A small bevel gear that spins on a fixed cross shaft and shares torque between two larger gears. Measure from the point where the axes cross at 90 degrees.

- Mating gears: two, with 14 straight teeth each, module 4.5 mm at 38.7 mm cone distance, pressure angle 22.5 degrees, addendum 0.65 and dedendum 1.5 modules, teeth 0.2 modules thinner than half the pitch. They reach from 24 to 44.8 mm cone distance.
- Ratio: 1.4 turns for one of theirs.
- Shaft: 17.94 mm, with two oil flats from 17 to 44 mm.
- Behind it: a cupped thrust washer, hollow side 44.79 mm in radius about the datum, 35 mm across.
- Way in: a window 74 mm wide.
- Load: 17.9 kN at each of the two meshes, so 35.7 kN on the shaft, and 8.6 kN outward.
- Speed on the shaft: up to 2,100 rpm, in splashed transmission fluid.
- Needed: 400,000 a year.

Ten teeth follow from the ratio. Standard teeth would be undercut at that number, so I give them an addendum of 1.3 modules and make them 0.2 modules thicker, which the mating gears allow for.

The domed back has a radius of 44.76 mm about the crossing point. It leaves 0.03 mm to the washer and seats without an edge. The gear is 60.4 mm across and passes the window easily.

The bore is 18 mm, for 0.06 mm of clearance. Its plain length is about 20.6 mm, so the pressure is 35.7 kN / (18 × 20.6) mm² = 96 MPa. The rim under the small end of the roots is about 2.5 mm, which leaves little for a larger bore. A 20 degree lead-in at each end helps fluid in from the shaft's flats.

I forge the teeth to size in 16MnCr5, with draft and round roots so that they leave the die. Bore and back are turned, carburised and ground.

The part in FreeCAD (millimetres):

```python
"""Pinion."""

import FreeCAD as App
import Part
from FreeCAD import Vector
from math import acos, asin, atan, copysign, cos, dist, hypot, pi, radians, sin, sqrt, tan

SEAT_R = 46
SHAFT_BORE = 18
CUP_T = 1.21
END_PLAY = 0.03
BEVEL_MODULE, BEVEL_PRESSURE, BACKLASH = 4.5, 22.5, 0.04
SIDE_TEETH, PINION_TEETH = 14, 10
ADDENDUM = {SIDE_TEETH: 0.65, PINION_TEETH: 1.3}  # in modules
DEDENDUM = {SIDE_TEETH: 1.5, PINION_TEETH: 0.9}  # in modules
THICKER = {SIDE_TEETH: -0.2, PINION_TEETH: 0.2}  # in modules
CROWN, TIP_RELIEF = 0.015, 0.02  # off each flank at toe and heel, and at its tip
FORGE_DRAFT, ROOT_FLARE = 5, 8  # the teeth leave a forging die
PINION_OD, PINION_FRONT = 60, 21
LEAD_IN, LEAD_ANGLE = 0.4, 20  # at both ends of the pinion's bore
TOE_LEDGE = 0.5  # between the flat front and the roots
CONE_DISTANCE = BEVEL_MODULE * sqrt(SIDE_TEETH**2 + PINION_TEETH**2) / 2
BACK_R = SEAT_R - CUP_T - END_PLAY
PINION_BACK = sqrt(BACK_R**2 - (SHAFT_BORE / 2 + LEAD_IN)**2)  # at the mouth of the bore


def slope(angle):
    return tan(radians(angle))


def polar(r, angle):
    return r * cos(angle), r * sin(angle)


def bevel_angles(teeth):
    """Root, pitch and tip cone angles, in radians."""
    pitch = asin(teeth * BEVEL_MODULE / 2 / CONE_DISTANCE)
    return pitch - atan(DEDENDUM[teeth] * BEVEL_MODULE / CONE_DISTANCE), pitch, pitch + atan(ADDENDUM[teeth] * BEVEL_MODULE / CONE_DISTANCE)


def bevel_flank(teeth):
    """Half a tooth space as (cone angle, half width) in radians: the round root, then the spherical involute."""
    root, pitch, tip = bevel_angles(teeth)
    base = asin(sin(pitch) * cos(radians(BEVEL_PRESSURE)))
    start = asin(sin(base) / cos(radians(ROOT_FLARE)))

    def turned(cone):
        roll = acos(cos(cone) / cos(base))
        return roll / sin(base) - atan(tan(roll) / sin(base))

    def half(cone):
        relief = TIP_RELIEF * max(0, (cone - pitch) / (tip - pitch))**3 / CONE_DISTANCE / sin(cone)
        return (pi / 2 - THICKER[teeth] + BACKLASH / 2 / BEVEL_MODULE) / teeth + turned(cone) - turned(pitch) + relief

    lean = radians(ROOT_FLARE) + half(start) * cos(start)
    radius = (half(start) * sin(start) - (start - root) * tan(lean)) / tan(pi / 4 - lean / 2)
    bottom = [(root + radius * (1 - cos(a)), radius * sin(a)) for a in ((pi / 2 - lean) * k / 4 for k in range(5))]
    return [(cone, width / sin(cone)) for cone, width in bottom] + [(cone, half(cone)) for cone in (start + (tip + 0.04 - start) * k / 7 for k in range(8))]


def bevel_gap(teeth, front):
    """One tooth space, tapering to the apex; the crown widens it toward toe and heel."""
    toe, back = bevel_toe(teeth, front), bevel_parting(teeth)
    ray = [polar(tan(cone), half) for cone, half in bevel_flank(teeth)]
    ray = [(x, -y) for x, y in ray[:0:-1]] + ray
    run = [0.0]
    for a, b in zip(ray, ray[1:]):
        run.append(run[-1] + dist(a, b))

    def crowned(x, y, z):
        along = (2 * hypot(x, y, z) - toe - BACK_R) / (BACK_R - toe)
        return Vector(x, y + copysign(CROWN * along**2, y) if y else 0, z)

    sections = []
    for z in (front / 2, (front / 2 + back) / 2, back):
        flanks = Part.BSplineCurve()
        flanks.interpolate(Points=[crowned(x * z, y * z, z) for x, y in ray], Parameters=run)
        mouth = Part.LineSegment(flanks.EndPoint, flanks.StartPoint)
        sections.append(Part.Wire([flanks.toShape(), mouth.toShape()]))
    return Part.makeLoft(sections, True)


def bevel_parting(teeth):
    """The tooth spaces end here, just behind the heel."""
    return round(BACK_R * cos(bevel_angles(teeth)[0]) + 1)


def bevel_toe(teeth, front):
    """Cone distance of the teeth's small end, where their roots leave the flat front."""
    return front / cos(bevel_angles(teeth)[0])


def bevel_cone(teeth, front, od, back):
    """Corners of a bevel gear's half section: dished front, tip cone and drafted rim."""
    root, _, tip = bevel_angles(teeth)
    rim = od / 2 / tan(tip)
    return [(front * tan(root) - TOE_LEDGE, front), polar(bevel_toe(teeth, front), pi / 2 - tip),
            (od / 2, rim), (od / 2 + (back - rim) * slope(FORGE_DRAFT), back)]


def make_pinion():
    bore, mouth = SHAFT_BORE / 2, SHAFT_BORE / 2 + LEAD_IN
    lead = LEAD_IN / slope(LEAD_ANGLE)
    profile = [
        (mouth, PINION_FRONT),
        *bevel_cone(PINION_TEETH, PINION_FRONT, PINION_OD, SEAT_R),
        (mouth + (SEAT_R - PINION_BACK) * slope(LEAD_ANGLE), SEAT_R),  # the lead-in runs on past the spherical back
        (bore, PINION_BACK - lead),
        (bore, PINION_FRONT + lead),
    ]
    outline = Part.makePolygon([Vector(x, 0, z) for x, z in profile + profile[:1]])
    blank = Part.Face(outline).revolve(Vector(0, 0, 0), Vector(0, 0, 1), 360)
    blank = blank.common(Part.makeSphere(BACK_R))
    gap = bevel_gap(PINION_TEETH, PINION_FRONT)
    gaps = [gap.rotated(Vector(0, 0, 0), Vector(0, 0, 1), 360 * k / PINION_TEETH) for k in range(PINION_TEETH)]
    return blank.cut(gaps)


result = make_pinion()
Part.show(result)
```
